In this dry vacuum pump the piston has no wrist pin; it rocks with its rod. Design the two as one. Heights are from the crank bearing's centre.
- Bearing: 62 mm outside, 14 mm wide, on a 10 mm throw. It slides into the rod during assembly. The rod is then shifted along the shaft until its seal is central, and locked.
- Cylinder bore: 75 mm.
- Seal: a 0.8 mm cup that lies on the piston at height 103.85. It bends down over the edge with a 1.5 mm inner radius, to 73.2 mm inside diameter.
- Seal retainer: its hub lands at height 100.55, its step is 64.9 mm in diameter, and a 3.8 mm pip, 1.5 mm long, sits 22 mm off centre, across the shaft. One M6 screw holds it.
- The rod enters through an 83 mm square opening.
- Load: 490 N pull at 1,400 rpm.
- 20,000 a year.

A light part with a ribbed shank, made 20,000 times a year, suits die-cast A380. The die parts across the shaft's direction and a slide forms the piston's top.

The bearing must slide in and be locked later, so the eye is split by a 2.5 mm slit crossed by an M5 clamp screw. At 3 N m the screw pulls about 3,000/(0.2 x 5) = 3,000 N, against 245 N from half the piston load. The eye is 76 mm outside, with 7 mm walls, and passes the 83 mm opening. A 0.5 mm lead-in starts the bearing.

The shank is 12 mm wide with pockets on both faces that leave a 3 mm web, so the walls stay even. A round boss in it takes the M6 thread.

The piston is 73.2 mm in diameter and stays about 0.6 mm off the bore when it rocks 5.7°. A 65 mm socket, 3.3 mm deep, receives the retainer, and a 4 mm hole its pip. The top edge is rounded to 1.5 mm for the cup.

The model, in CadQuery:

```python
"""Piston rod."""

from math import radians, tan
import cadquery as cq

CORE_DRAFT, STOCK = 2, 0.4
DECK_Z = 90
LEAD_IN = 0.5  # on the bearing seats
BIG_D = 62
BIG_W = 14
THROW = 10
SPACER_H = 27.5
PLATE_Z = DECK_Z + SPACER_H
BORE = 75
TOP_GAP = 0.45
RETAINER_T = 2.5
RETAINER_H = 6.5
CUP_T = 0.8
CUP_BORE = 65
CUP_NIP = 0.1
PISTON_D, PISTON_RIM, PISTON_EDGE, PIP_R = BORE - 2 * CUP_T - 0.2, 6, 1.5, 22
EYE_D, CLAMP_Z, LUG_W, SLIT = 76, -43, 20, 2.5
CROWN = PLATE_Z - THROW - TOP_GAP
PISTON_TOP = CROWN - RETAINER_T - CUP_T + CUP_NIP
SOCKET_Z = CROWN - RETAINER_H


def lean(length, angle):
    return length * tan(radians(angle))


def turned(*outline):
    """A solid of revolution about z from (radius, z) corners."""
    return cq.Workplane("XZ").polyline(outline).close().revolve(360, (0, 0, 0), (0, 1, 0))


def rod_casting():
    """Piston and rod in one; the die parts at x = 0 and a slide forms the piston's top."""
    rim = PISTON_TOP - PISTON_RIM
    side = (
        cq.Sketch()
        .circle(EYE_D / 2)
        .polygon([(-15, 0), (15, 0), (10, rim + 2), (-10, rim + 2), (-15, 0)])
        .clean()
        .vertices(cq.selectors.BoxSelector((-30, 20, -1), (30, 40, 1)))
        .fillet(12)
        .reset()
    )
    lug = (
        cq.Sketch()
        .rect(LUG_W + 2 * STOCK, 18)
        .vertices("<Y")
        .fillet(1.5)
        .reset()
    )
    rod = (
        cq.Workplane("YZ")
        .placeSketch(side)
        .extrude(BIG_W / 2 - 1, taper=CORE_DRAFT)
        .union(
            cq.Workplane("YZ", origin=(0, 0, CLAMP_Z + 4))
            .placeSketch(lug)
            .extrude(BIG_W / 2 - 1, taper=CORE_DRAFT)
        )
        .mirror("YZ", union=True)
    )

    pocket = (
        cq.Sketch()
        .polygon([(-12, 0), (12, 0), (7.5, rim - 15), (-7.5, rim - 15), (-12, 0)])
        .circle(EYE_D / 2 - 0.5, mode="s")
        .vertices()
        .fillet(2)
        .reset()
    )
    core = (
        cq.Workplane("YZ", origin=(1 - BIG_W / 2, 0, 0))
        .placeSketch(pocket)
        .extrude(4.5, taper=5)
    )
    rod = rod.cut(core).cut(core.mirror("YZ"))

    # the piston's underside rises from the parting line to the rim
    low = rim - lean(PISTON_D / 2, CORE_DRAFT)
    high = rim + lean(PISTON_D / 2, CORE_DRAFT)
    wedge = (
        cq.Workplane("XZ")
        .polyline([
            (0, low),
            (PISTON_D, high),
            (PISTON_D, PISTON_TOP + 5),
            (-PISTON_D, PISTON_TOP + 5),
            (-PISTON_D, high),
        ])
        .close()
        .extrude(PISTON_D, both=True)
    )
    piston = (
        cq.Workplane("XY", origin=(0, 0, PISTON_TOP))
        .circle(PISTON_D / 2)
        .extrude(-2 * PISTON_RIM)
        .intersect(wedge)
        .faces(">Z")
        .edges()
        .fillet(PISTON_EDGE)
    )
    boss = turned((0, rim + 2), (10, rim + 2), (6.5, rim - 1), (6, rim - 14), (0, rim - 15))
    return rod.union(piston).union(boss)


rod = (
    rod_casting()
    .cut(cq.Workplane("XY", origin=(0, 0, SOCKET_Z)).circle(CUP_BORE / 2).extrude(RETAINER_H))
    .cut(cq.Workplane("XY", origin=(0, 0, PISTON_TOP)).circle(6 / 2).extrude(-16.5))
    .cut(cq.Workplane("XY", origin=(0, 0, PISTON_TOP)).circle(5 / 2).extrude(-18))
    .cut(cq.Workplane("XY", origin=(0, PIP_R, SOCKET_Z)).circle(4 / 2).extrude(-2))
)
rod = (
    rod.copyWorkplane(cq.Workplane("YZ", origin=(BIG_W / 2 - 1, 0, 0)))
    .pushPoints([(0, 0)])
    .cskHole(BIG_D, BIG_D + 2 * LEAD_IN, 90, depth=BIG_W)
)
rod = (
    rod
    .cut(cq.Workplane("XZ", origin=(0, LUG_W / 2, CLAMP_Z)).circle(9.5 / 2).extrude(-2))
    .cut(cq.Workplane("XZ", origin=(0, 0, CLAMP_Z)).circle(5.5 / 2).extrude(-LUG_W))
    .cut(cq.Workplane("XZ", origin=(0, 0, CLAMP_Z)).circle(5 / 2).extrude(LUG_W))
    .cut(cq.Workplane("XY").rect(BIG_W, SLIT).extrude(-EYE_D))
)

result = rod
```
